On a welding robot's forearm stands a steel post, 11.11 mm in diameter, that keeps the feeder's leads away from the arm. Its top 20 mm is knurled. This part caps the post and gives the leads something to be tied to: a gas hose, a motor cable and a 35 mm² welding lead, tied 3, 10 and 19 mm above the post's end. They tug at it as the arm swings and tilts, and must not slip off the top. A chafed welding lead must not make the post live. One goes on each robot, 300 a year.

The leads need an insulating surface that does not chafe them, so the grip is acetal, turned from 20 mm bar whose outside is left as it comes but for a waist.

It is 72 mm long. The lower 25 mm takes the post, and 47 mm stands above the post's end, so 28 mm remains over the highest tie. That length alone does not keep the leads on: acetal is slippery, and on a plain grip a tie that slackens can creep up and off as the arm swings and tilts. So a waist is turned to 17 mm in diameter, from 24 to 54 mm above the lower end, and a 1.5 mm shoulder stops the ties, 10 mm above the highest. The waist's edges are rounded to 0.5 mm, to spare the leads. Above the bore's end it is solid, so no metal lies behind the ties.

The bore is reamed to 11.03 mm, 0.08 under the post, and 26 mm deep. Pressed on, the acetal closes on the knurl and holds without a screw. The wall there is 4.5 mm, and 3 mm where the waist laps the bore's last 2 mm. The lower edge is chamfered and the top tapers to 14 mm, so neither end cuts a hose.

The part in FreeCAD (millimetres):

```python
"""Post grip."""

import math

import FreeCAD as App
import Part
from FreeCAD import Vector

GRIP_L = 72
GRIP_SEAT = 25
WAIST_D, WAIST_FROM, WAIST_TO = 17, 24, 54  # the ties lie in it, and its upper shoulder keeps them on


def section(points):
    """Half a section through a round piece, as (radius, height)."""
    corners = [Vector(r, 0, z) for r, z in points]
    return Part.Face(Part.makePolygon(corners + corners[:1]))


def turned(profile):
    return section(profile).revolve(Vector(0, 0, 0), Vector(0, 0, 1), 360)


grip = turned([
    (0, 0), (9, 0), (10, 1), (10, WAIST_FROM),
    (WAIST_D / 2, WAIST_FROM), (WAIST_D / 2, WAIST_TO),
    (10, WAIST_TO), (10, GRIP_L - 3), (7, GRIP_L), (0, GRIP_L),
])

shoulders = [
    e for e in grip.Edges
    if isinstance(e.Curve, Part.Circle)
    and abs(e.Curve.Radius - 10) < 1e-4
    and min(abs(e.Curve.Center.z - z) for z in (WAIST_FROM, WAIST_TO)) < 1e-4
]
grip = grip.makeFillet(0.5, shoulders)

r, depth = 11.03 / 2, GRIP_SEAT + 1
cone = math.tan(math.radians(20))
bore = turned([(0, 0), (r, 0), (r, depth), (0, depth + r * cone)])

result = grip.cut(bore)
Part.show(result)
```
